- A printed decoration for the flat slopes of a table game's hub, 400,000 a year.
- Each slope is white ABS and rises at 17.7 degrees. Measured up the slope from its lower edge, a decorative groove crosses it at 7 mm and a raised ring begins at 31.6 mm.
- Raised pods limit the width on both sides: 27 mm from the centreline at 13 mm up, narrowing evenly to 18 mm at 29 mm up.
- Pellets 13.6 mm across slide up the centreline at about 1 m/s, right over the decoration. Their lower edges are chamfered 0.5 mm.
- It must neither stop a pellet nor peel under years of indoor play.

Pellets run over this decoration, so its edge must be much lower than their 0.5 mm chamfer. Self-adhesive PET film, 0.2 mm thick with its adhesive, gives a step that the chamfer rides over. PET also stands up to the rubbing.

The slope is flat, so the outline can be cut flat and laid on without stretching. Die cutting gives that outline in one stroke.

The label is 19.3 mm long up the slope and 48 mm across at its widest. It narrows to 28 mm at the top, following the pods. It starts 9.6 mm up, clear of the groove, and ends 2.7 mm short of the ring on the centreline, which leaves room for hand placing. The lower edge is set back 2 mm in its middle.

CAD program (CadQuery, mm):

```python
"""Hub label, lying flat with its adhesive face on z = 0.

x = 0 is the slope's lower edge, and -x runs up the slope; y = 0 is the centreline.
HUB_LABEL gives the outline in plan, with x from the hub's axis.
"""

from math import atan, cos, degrees, radians, tan
import cadquery as cq

DRAFT = 1
FILM = 0.2  # labels, with their adhesive
HUB_FLAT = 76.5
HUB_EDGE = 20.3
DECK_Z, DECK_RUN = 29.6, 29.2
HUB_LABEL = [(48.6, 0), (48.6, 14), (50.5, 16), (63.5, 24), (67, 22), (67, 11.5), (65, 9.5), (65, 0)]
DECK_SLOPE = degrees(atan((DECK_Z - HUB_EDGE) / DECK_RUN))
DECK_EDGE = HUB_FLAT - HUB_EDGE * tan(radians(DRAFT))


def both_sides(half):
    """An outline from its half on the +y side."""
    return [*half, *[(x, -y) for x, y in reversed(half) if y]]


def hub_label_outline():
    return both_sides([((x - DECK_EDGE) / cos(radians(DECK_SLOPE)), y) for x, y in HUB_LABEL if y])


def make_hub_label():
    return cq.Workplane("XY").polyline(hub_label_outline()).close().extrude(FILM)


result = make_hub_label()
```
